- One of four latches that hold the dome of a pool robot down on its tray. Opened with a fingertip and snapped shut by hand.
- Datum: axis of a 3 mm steel pin, held in two tray lugs 24.6 mm apart.
- The wall behind is flat, 25 mm wide, 2.3 mm outboard of the axis. It starts 8.5 mm above the axis; below that, the tray stands back, at least 5.3 mm inboard of the axis.
- The dome has a recess with its floor 18 mm above the axis, 25.5 mm wide there, reaching 12 mm inboard.
- A ridge on that floor, centred 0.5 mm outboard: 0.5 mm high, 3.4 mm wide, 20 mm long, with 22° flanks.
- It should pull down a dome that sits up to 1 mm high.
- Load: 19 N upward when the robot is lifted full of water.
- Sun and chlorine. 240,000 a year.

The latch has to flex at every emptying and still hold 19 N, so I mould it in acetal as a 24 mm wide strap, 1.5 mm thick, with a hook on top. Plain acetal turns brittle in the sun, so it must be a UV-stabilised copolymer; the few mg/l of chlorine in a pool attack that only slowly.

A bead under the hook drops behind the ridge. To pass the ridge it rises 0.5 mm, at 4.7 mm from the strap's middle, so the strap bends by 0.106 rad. Over 14.5 mm of free length the strain is 0.106 × 1.5 / (2 × 14.5) = 0.55%, which acetal stands many times. When the robot is lifted, 19 N on the same 4.7 mm lever gives about 10 N/mm² in the strap.

The hook's nose has a ramp 1.1 mm high, which catches a dome that sits high and draws it down. Above the hook, a 3.8 mm lip takes the fingertip.

The profile is the same over the whole width, so the mould opens along the pin's hole, and the hook needs no slide.

The part in CadQuery (millimetres):

```python
"""Latch."""

from math import radians, tan
import cadquery as cq

RIB_DRAFT = 0.5
SCALLOP_Z = 56.5
NOTCH_R = 150.6
RIDGE_R, RIDGE_W, RIDGE_H, RIDGE_RAMP = 148.8, 3.4, 0.5, 22
LATCH_W, LATCH_T, LATCH_PIN, LATCH_PIN_R, LATCH_PIN_Z, LATCH_TAIL, LATCH_TOP_Z = 24, 1.5, 3, 148.3, 38.5, 3.4, 62.5
HOOK_R, HOOK_T, HOOK_LEAD = 142.5, 1.7, 1.1  # the ramp under its nose draws the dome down
LATCH_BACK, HOOK_UNDER = NOTCH_R - LATCH_PIN_R, SCALLOP_Z + RIDGE_H - LATCH_PIN_Z


def drafted(sketch, height, angle=RIB_DRAFT):
    """The outline at z = 0, drawn out to the height; it narrows on the way by the draft angle."""
    return cq.Workplane("XY").placeSketch(sketch).extrude(height, taper=angle)


def outline(*points):
    """A closed polygon through the points."""
    return cq.Sketch().polygon([*points, points[0]])


def bore(d, z0, z1, lead=0.4, angle=RIB_DRAFT):
    """A hole from its mouth at z0 down to z1, with a lead-in."""
    end = d / 2 - abs(z1 - z0) * tan(radians(angle))
    return (
        cq.Workplane("XZ")
        .polyline([(0, z0), (d / 2 + lead, z0), (d / 2, z0 - lead), (end, z1), (0, z1)])
        .close()
        .revolve(360, (0, 0), (0, 1))
    )


def make_latch():
    """The profile lies in x (outward) and y (up); the origin is on the pin. A fingertip pulls the lip that stands above the hook."""
    back, under, tip, lip = LATCH_BACK, HOOK_UNDER, HOOK_R - LATCH_PIN_R, LATCH_TOP_Z - LATCH_PIN_Z
    face, top, bead, floor = back + LATCH_T, under + HOOK_T, RIDGE_R - RIDGE_W / 2 - 0.1 - LATCH_PIN_R, under - RIDGE_H
    root = back + LATCH_T / 2  # the hook's parts end inside the stem
    half = LATCH_W / 2

    # convex pieces that overlap, so that the inner corners stay sharp under draft
    stem = outline((back, -LATCH_TAIL), (face, -LATCH_TAIL), (face, top + 1), (back, top + 1))
    finger_lip = outline(
        (back - 0.3 + 0.5 / (lip - top), top - 1), (face, top - 1), (face, lip), (back - 0.8, lip)
    ).vertices(">Y").fillet(0.9).reset()
    arm = outline((bead, under), (root, under), (root, top - 0.2), (bead, top - 0.2))
    nose = outline(
        (tip, floor + HOOK_LEAD),
        (bead - 0.7, floor),
        (bead, floor),
        (root, floor + (root - bead) * tan(radians(RIDGE_RAMP))),
        (root, top),
        (tip, top),
    ).vertices("<X").fillet(0.4).reset()
    boss = cq.Sketch().circle(LATCH_PIN + 0.6)

    latch = (
        drafted(stem, half)
        .union(drafted(finger_lip, half))
        .union(drafted(arm, half))
        .union(drafted(nose, half))
        .union(drafted(boss, half))
        .cut(bore(LATCH_PIN + 0.4, half, 0, 0.3))
    )
    return latch.mirror("XY", union=True)


result = make_latch()
```
